A floor robot's infrared laser scanner looks out through an opening in its bumper, and this window closes that opening flush with the bumper's outside and keeps the scanner out of sight. Measured from the robot's vertical axis and the floor, the outside is a cone of radius 169 mm at 20 mm height, shrinking by 0.035 mm per mm of height; the opening runs from 35 to 67.5 mm high, 43 mm wide below and 52 mm above, with 5 mm corners, and a 2 mm sill stands behind its edge. The bumper's wall is 2.4 mm thick, of which the sill keeps at least 1 mm. The bumper is of PC-ABS, and the window is welded to it ultrasonically. The scanner turns about an axis 138 mm ahead of the robot's and looks out 57 mm above the floor. The window meets furniture at 0.3 m/s with 2.7 kg behind it, and 60,000 are needed a year.

The pane must pass infrared, hide the scanner and take knocks of ½ × 2.7 × 0.3² = 0.12 J. Dark-tinted polycarbonate does all three, and injection moulding in a polished tool gives clear faces on both sides.

The pane follows the bumper's cone at an even 1.3 mm. That leaves 1.1 mm of the bumper's wall for the sill, and an even wall bends the beam least. The outline is 0.1 mm smaller than the opening all round, so the pane drops in and bears on the sill. Only the weld keeps it from dropping out again, and a plain back would have no energy director to start the melt. So a pointed ridge 0.5 mm wide and 0.4 mm high runs along each of the back's four sides, in the middle of the 1.9 mm that overlaps the sill. The ridges stop short of the rounded corners, as the weld has only to hold the pane and not to seal it. Spread over the overlap, their 0.1 mm² of section melts down to a film of about 0.05 mm, so the pane stands no more than that proud of the bumper. The mould's parting follows the curved pane, so no step crosses the view.

A groove 1.5 mm wide and 0.3 mm deep draws a rounded frame of 37 × 18 mm on the outside. Its ends cross the beam about 32° to either side, and the scanner's readings there are to be tested.

The model, in build123d:

```python
"""Laser window."""

import math
from functools import cache
from build123d import *

DRAFT = 0.6  # degrees, on moulded walls that give no other
SKIRT_R, SKIRT_Z, LEAN = 169, 20, 0.035
WINDOW_Z = (35, 67.5)
PANE = 1.3
SILL = 2  # how far the bumper's sill reaches in behind the opening's edge
RIDGE = (0.5, 0.4)  # width and height of the energy director
LASER_WINDOW = (-21.5, -26)
SIDE_WINDOW = (-96.5, -92, 94.8)


def wall_r(z):
    return SKIRT_R - (z - SKIRT_Z) * LEAN


def bearing_to(a, b):
    return math.degrees(math.atan2(b[1] - a[1], b[0] - a[0]))


def outline(*points):
    """A polygon; a third number rounds that corner."""
    with BuildSketch() as s:
        Polygon(*[p[:2] for p in points], align=None)
        for x, y, r in (p for p in points if len(p) > 2 and p[2] > 0):
            fillet(s.vertices().sort_by_distance((x, y, 0))[0], r)
    return s.sketch


def slot(a, b, width):
    with BuildSketch() as s:
        with Locations(((a[0] + b[0]) / 2, (a[1] + b[1]) / 2)):
            SlotCenterToCenter(math.dist(a, b), width, rotation=bearing_to(a, b))
    return s.sketch


def prism(sketch, start, end, draft=DRAFT, along="z"):
    """The sketch, true to size at start, run to end; its sides lean in by the draft. Along x it is drawn in (y, z), along y in (x, z)."""
    plane, sign = {"z": (Plane.XY, 1), "x": (Plane.YZ, 1), "y": (Plane.XZ, -1)}[along]
    plane, solids = plane.offset(sign * start), []
    way = plane.z_dir * math.copysign(1, sign * (end - start))
    for face in sketch.faces():
        solid = Solid.extrude(plane.from_local_coords(face), way * abs(end - start))
        sides = [f for f in solid.faces() if abs(f.normal_at().dot(way)) < 0.5]
        solids.append(solid.draft(sides, Plane(plane.origin, z_dir=way), draft) if draft else solid)
    return Part(solids)


def turned(*profile, arc=(0, 360)):
    """A profile of (r, z) turned about z."""
    face = Plane.XZ.rotated((0, 0, arc[0])).from_local_coords(outline(*profile).face())
    return Part([Solid.revolve(face, arc[1] - arc[0], Axis.Z)])


def cut(*bodies):
    add([solid for body in bodies for solid in body.solids()], mode=Mode.SUBTRACT)


def window_outline(kind, inset=0, end=SIDE_WINDOW[2]):
    """A window as seen square on: 0 the laser's, 1 the left one, -1 the right one."""
    z0, z1, r = WINDOW_Z[0] + inset, WINDOW_Z[1] - inset, 5 - inset
    low, high = SIDE_WINDOW[:2] if kind else LASER_WINDOW
    corners = [(low + inset, z0), (high + inset, z1)]
    corners += [(end - inset, z1), (end - inset, z0)] if kind else [(-high - inset, z1), (-low - inset, z0)]
    return outline(*[((kind or 1) * x, z, r) for x, z in corners])


def wall_cone(inset):
    return turned((0, 0), (wall_r(0) - inset, 0), (wall_r(100) - inset, 100), (0, 100), arc=(90, 450))


def pane(kind):
    add(prism(window_outline(kind, 0.1), -200, -100, 0, "y") & wall_cone(0) - wall_cone(PANE))


def ridge(r, at=0):
    """The section of a pointed ridge on a back of this radius; its root is sunk 0.2 into the pane."""
    width, height = RIDGE
    half = width / 2 * (height + 0.2) / height
    return (r + 0.2, at - half), (r + 0.2, at + half), (r - height, at)


def energy_director():
    """A ridge along each side of the back, in the middle of what overlaps the sill. The weld melts them down."""
    inset, corner = (0.1 + SILL) / 2, 5  # the ridges stop this far from the corners
    (x0, x1), (z0, z1) = [-x - inset for x in LASER_WINDOW], (WINDOW_Z[0] + inset, WINDOW_Z[1] - inset)
    slope = (x1 - x0) / (z1 - z0)
    back = lambda z: wall_r(z) - PANE
    turn = lambda x, z: math.degrees(math.asin(x / back(z)))
    for x, z in ((x0, z0), (x1, z1)):  # below and above
        reach = turn(x - corner, z)
        add(turned(*ridge(back(z), z), arc=(270 - reach, 270 + reach)))
    for side in (-1, 1):
        ends = [(x0 + corner * slope, z0 + corner), (x1 - corner * slope, z1 - corner)]
        sections = [Pos(0, 0, z) * Rot(0, 0, 270 + side * turn(x, z)) * outline(*ridge(back(z))).face().outer_wire() for x, z in ends]
        add(Solid.make_loft(sections, ruled=True))


@cache
def make_laser_window():
    with BuildPart() as p:
        pane(0)
        energy_director()
        cut(prism(slot((-9.5, 55.5), (9.5, 55.5), 18) - slot((-9.5, 55.5), (9.5, 55.5), 15), -200, -100, 0, "y") - wall_cone(0.3))
    return p.part


result = make_laser_window()
```
